- Converts the ACME outlet of a refrigerant tap to a flare outlet. The user fits and removes it by hand.
- Tap side: male 1/2-16 ACME, right hand, 11 mm long, ending in a flat nose 10.55 mm across with a 4.8 mm bore.
- Between them: a rubber gasket, 12.7 mm outside, 4.5 mm hole, 2 mm thick, to be squeezed by 0.4 mm. It must stay in this part when it is off the tap.
- Hose side: male 1/4 inch SAE 45° flare, 7/16-20 UNF, 4.8 mm bore. The hose nut is tightened with a spanner while another holds this part.
- 15 bar, with walls good for 22.5 bar; a 100 N sideways pull at the flare end.
- 50,000 a year.

Two coaxial threads and a need for spanner flats make this a turned part from hexagon bar. I use C360 brass, 16 mm across flats, worked from both ends.

The ACME socket is 9.5 mm deep. Its last 2.5 mm is an undercut of 13.2 mm, which ends the thread and houses the gasket. The 12.7 mm rubber is caught behind the 11.15 mm thread crests, yet has room to bulge. The wall there is 1.4 mm at the flats: 2.25 × 13.2 / (2 × 1.4) = 11 MPa at 22.5 bar.

The hexagon runs 13.5 mm, over the whole socket, so the spanner grips where the part is widest. Then come a 14.8 mm collar, the 7/16-20 thread, a 9 mm pilot and the 45° cone, 31 mm in all. The thread is cut to an 11 mm major diameter, inside the class 2A limits.

Nothing solid stops the nose from crushing the gasket, so it must be tightened onto the tap by hand only.

The model, in CadQuery:

```python
"""Adapter."""

from math import ceil, copysign, cos, radians, tan
import cadquery as cq

ACME_PITCH, ACME_ANGLE, ACME_FLAT = 25.4 / 16, 29, 0.58
SOCKET_D, SOCKET_ROOT = 11.15, 12.95
FLARE_D, FLARE_ROOT, FLARE_PITCH, FLARE_ANGLE, FLARE_FLAT = 11, 9.46, 25.4 / 20, 60, 0.21
PILOT_D, NOSE_D, FLARE_BORE = 9, 5.6, 4.8
HEX_AF, HEX_FACE_D = 16, 15.7  # hexagon bar across flats, and the circle that its corners are chamfered to
EDGE, DEBURR = 0.3, 0.2  # broken edges, outside and at holes
ADAPTER_DEPTH = 9.5
UNDERCUT_D = 13.2
UNDERCUT_W = 2.5
ADAPTER_HEX_L, COLLAR_D, COLLAR_TOP, FLARE_END, FLARE_TOP, ADAPTER_L = 13.5, 14.8, 16.5, 18.5, 27, 31


def rise(d0, d1, angle=90):
    """Length of a cone of that included angle between two diameters."""
    return abs(d1 - d0) / 2 / tan(radians(angle / 2))


HEX_D = HEX_AF / cos(radians(30))
SOCKET_MOUTH = [(UNDERCUT_D, 0), (SOCKET_D, rise(SOCKET_D, UNDERCUT_D))]
ADAPTER_FOOT = [(HEX_FACE_D, 0), (HEX_D, rise(HEX_FACE_D, HEX_D))]
ADAPTER_FLARE = [(HEX_D, ADAPTER_HEX_L - rise(COLLAR_D, HEX_D, 120)), (COLLAR_D, ADAPTER_HEX_L),
                 (COLLAR_D, COLLAR_TOP - EDGE), (COLLAR_D - 2 * EDGE, COLLAR_TOP), (FLARE_D, COLLAR_TOP),
                 (FLARE_D, FLARE_TOP - rise(PILOT_D, FLARE_D)), (PILOT_D, FLARE_TOP),
                 (PILOT_D, ADAPTER_L - rise(NOSE_D, PILOT_D)), (NOSE_D, ADAPTER_L)]


def half(outline):
    """The half section of a turned outline, closed along the axis."""
    points = [(0, outline[0][1]), *[(d / 2, z) for d, z in outline], (0, outline[-1][1])]
    return cq.Workplane("XZ").polyline(points).close()


def socket(depth):
    """The half section of an ACME socket, with the undercut for its gasket."""
    return half(SOCKET_MOUTH + [(SOCKET_D, depth - UNDERCUT_W), (UNDERCUT_D, depth - UNDERCUT_W), (UNDERCUT_D, depth)])


def thread_turns(root_d, crest_d, pitch, flat, angle, start, end):
    """The groove of a right-hand thread, turn by turn from the height start to past end."""
    mouth_d = crest_d + copysign(0.1, crest_d - root_d)
    mouth = flat + abs(mouth_d - root_d) * tan(radians(angle / 2))
    turn = (
        cq.Workplane("XZ")
        .polyline([(root_d / 2, -flat / 2), (mouth_d / 2, -mouth / 2), (mouth_d / 2, mouth / 2), (root_d / 2, flat / 2)])
        .close()
        .sweep(cq.Workplane(obj=cq.Wire.makeHelix(pitch, pitch, root_d / 2)), isFrenet=True)
    )
    return [turn.translate((0, 0, start + i * pitch)) for i in range(ceil((end - start) / pitch))]


def socket_turns(depth):
    return thread_turns(SOCKET_ROOT, SOCKET_D, ACME_PITCH, ACME_FLAT, ACME_ANGLE, -ACME_PITCH, depth - UNDERCUT_W + ACME_FLAT)


adapter = (
    cq.Workplane("XY")
    .polygon(6, HEX_D)
    .extrude(ADAPTER_L)
    .intersect(half(ADAPTER_FOOT + ADAPTER_FLARE).revolve(360, (0, 0, 0), (0, 1, 0)))
    .faces(">Z")
    .workplane(origin=(0, 0, ADAPTER_L))
    .cskHole(FLARE_BORE, FLARE_BORE + 2 * DEBURR, 90)
    .cut(socket(ADAPTER_DEPTH).revolve(360, (0, 0, 0), (0, 1, 0)))
)
flare_turns = thread_turns(FLARE_ROOT, FLARE_D, FLARE_PITCH, FLARE_FLAT, FLARE_ANGLE, FLARE_END, FLARE_TOP)
for turn in socket_turns(ADAPTER_DEPTH) + flare_turns:
    adapter = adapter.cut(turn)

result = adapter
```
